Below a truck's front door a narrow opening gives the hand more room to reach the brake release, and it needs a removable cover, 120 a year. The opening is 527 mm wide and runs from 313 mm above the floor up to the door's lower edge at 384. Two plates with M8 threads stand 242 mm each side of the middle at a height of 366, with their faces 3 mm behind the wall's outer face; the cover comes off by hand and carries no load.

A flat strip is enough, because the cover carries nothing and the two tapped plates hold it. I laser-cut it from 2 mm DC01, which lies 1 mm below the 3 mm wall's face when it rests on those plates, so its edges can't catch a shoe.

At 524 x 68 mm it leaves a gap of 1.5 mm to the opening at each end, below, and to the door above. That takes up the paint and the welded wall's tolerance.

Two 9 mm holes match the threads and accept hand screws with 0.5 mm of play all round. They lie above the strip's middle because the plates do. The corners have a 2 mm radius and the edges are broken 0.3 mm, since people handle the strip without gloves. It is powder-coated like any visible sheet.

CAD program (CadQuery, mm):

```python
"""Sill, drawn flat: x runs across the truck, y up and z outward. The origin is the middle of the back face, 348.5 mm above the floor and 3 mm behind the wall's outer face."""

import cadquery as cq

SIDES = (-1, 1)  # near, far
CLEAR = {3: 3.4, 4: 4.5, 5: 5.5, 6: 6.6, 8: 9, 10: 11}  # clearance holes, ISO 273
EDGE_BREAK = 0.3  # on edges that a hand meets; sheets too large for the tumbler are brushed by hand before the coat
SKIN = 3
COVER = 2
SEAM = 1.5
DECK = 310
DOOR_LOW = 384
SILL_HALF, SILL_KNOB_Y, SILL_KNOB_Z = 262, 242, 366
TREAD_FLOAT = 3
TREAD_Z = DECK - SKIN + TREAD_FLOAT
SILL_LOW = TREAD_Z + SKIN


def flat_cover(size, screws):
    return (
        cq.Workplane("XY")
        .box(*size, COVER, centered=(True, True, False))
        .edges("|Z")
        .fillet(2)
        .faces("|Z")
        .edges()
        .chamfer(EDGE_BREAK)
        .faces(">Z")
        .workplane(origin=(0, 0, 0))
        .pushPoints(screws)
        .hole(CLEAR[8])
    )


result = flat_cover(
    (2 * SILL_HALF, DOOR_LOW - SILL_LOW - 2 * SEAM),
    [(s * SILL_KNOB_Y, SILL_KNOB_Z - (DOOR_LOW + SILL_LOW) / 2) for s in SIDES],
)
```
